Six small rollers orbit in a pump head, carried between two of these plates. Distances are from the head's mid-plane and shaft axis.

- Shaft: 12.04 mm press seat against a collar at 4.5 mm; a bearing begins at 7.75 mm.
- Roller pins: 3 mm, six equally spaced on a 14 mm radius, ending at 7 mm. They must be held tight.
- Rollers are 8 mm across and squeeze a tube against a bed. Nothing may reach the tube before they do, so stay inside 18 mm radius.
- Load: about 31 N on a roller, shared by both plates; 0.6 N m at stall.
- Spilled water, ethanol wipes.
- Make 6,000 a year.

A plain round plate is enough. It is turned and parted from stainless 303 bar, and the holes are drilled and reamed. The material resists spills and holds a press fit.

The diameter is 34 mm. The rollers then reach 1 mm further out than the plate, while 1.5 mm of metal remains outside each pin hole. Between rollers the tube comes in to about 15 mm radius, inside the plate's rim. It is 4.2 mm across, about 6 mm when squeezed flat, and runs in the middle of the 9 mm between the plates, so only the rollers touch it.

Thickness is 2.5 mm, from the collar at 4.5 to the pin ends at 7.0 mm. The pins therefore finish flush, and 0.75 mm stays free before the bearing. 

The bore is 12 mm. The pin holes are 2.98 mm, a light press on 3 mm pins, so no clips or riveting are needed. Half of a roller's 31 N on a 3 x 2.5 mm seat gives about 2 MPa.

Both plates are identical, so one is simply turned over. Outer edges are broken by 0.3 mm.

The part in FreeCAD (millimetres):

```python
"""Rotor disc. z = 0 is its face against the collar, 4.5 mm from the head's mid-plane."""

import math

import FreeCAD as App
import Part
from FreeCAD import Vector


def polar(r, angle):
    return r * math.cos(math.radians(angle)), r * math.sin(math.radians(angle))


SEAT_D = 12
ROLLERS = 6
ROLLER_CIRCLE = 14
DISC_D = 34
DISC_T = 2.5
PIN_D = 3
ROLLER_PLACES = [polar(ROLLER_CIRCLE, 360 / ROLLERS * k) for k in range(ROLLERS)]
PRESS = 0.02
EDGE = 0.3

disc = Part.makeCylinder(DISC_D / 2, DISC_T)
disc = disc.makeChamfer(EDGE, [e for e in disc.Edges if isinstance(e.Curve, Part.Circle)])

holes = [Part.makeCylinder(SEAT_D / 2, DISC_T + 2, Vector(0, 0, -1))]
for x, y in ROLLER_PLACES:
    holes.append(Part.makeCylinder((PIN_D - PRESS) / 2, DISC_T + 2, Vector(x, y, -1)))

result = disc.cut(holes)
Part.show(result)
```
